- Keeps the slewing pinion from dropping off its motor's shaft, which points straight down.
- The pinion's bore is splined, 32 mm at its widest. Its lower face is flat out to 72 mm diameter.
- The shaft ends 0.5 mm inside that face and has an M8 thread in its end.
- The pinion has straight teeth, so there is no thrust from the mesh: only its own weight, and shaking from a hydraulic breaker.
- The deck is 17 mm below the pinion's face. As the turret slews, the pinion also passes over a 3 mm lid screwed on the deck, whose top is 14 mm below that face, and over the heads of four deck bolts, 10 mm below it and no nearer than 17 mm to the shaft's axis.
- Grease, dust and some water.
- 150 a year.

The washer has to cover the splines and bear on the solid face round them. At 45 mm diameter it overlaps the 32 mm bore by 6.5 mm all round and stays well inside the roots of the teeth.

Because the shaft stops 0.5 mm short, the screw clamps the pinion and not the shaft. The same small gap protects the washer: if a hard-tightened screw dishes it, it lands on the shaft's end.

It is 4.76 mm S235 plate with a 9 mm hole. With a hexagon head of 5.3 mm under it, about 7 mm stays free above the deck, and about 4 mm above the deck's lid. The washer's rim, 22.5 mm out, clears the deck bolts' heads by about 5 mm; the screw's head, 7.5 mm out, passes beside them.

The laser cuts it, tumbling takes off the burr so that it lies flat, and 8 µm of zinc keeps off rust.

The part in build123d (millimetres):

```python
"""Pinion washer."""

from build123d import *

T5 = 4.76
CLEAR = {3: 3.4, 4: 4.5, 5: 5.5, 6: 6.6, 8: 9, 10: 11, 12: 13.5, 16: 17.5}  # ISO 273 medium
CUT = Mode.SUBTRACT


def plate(face, thickness, *holes):
    """A flat piece on z = 0, with holes given as (diameter, centres)."""
    with BuildPart() as piece:
        with BuildSketch():
            add(face)
            for diameter, centres in holes:
                with Locations(*centres):
                    Circle(diameter / 2, mode=CUT)
        extrude(amount=thickness)
    return piece.part


def disc(diameter):
    return Face(Wire.make_circle(diameter / 2))


result = plate(disc(45), T5, (CLEAR[8], [(0, 0)]))
```
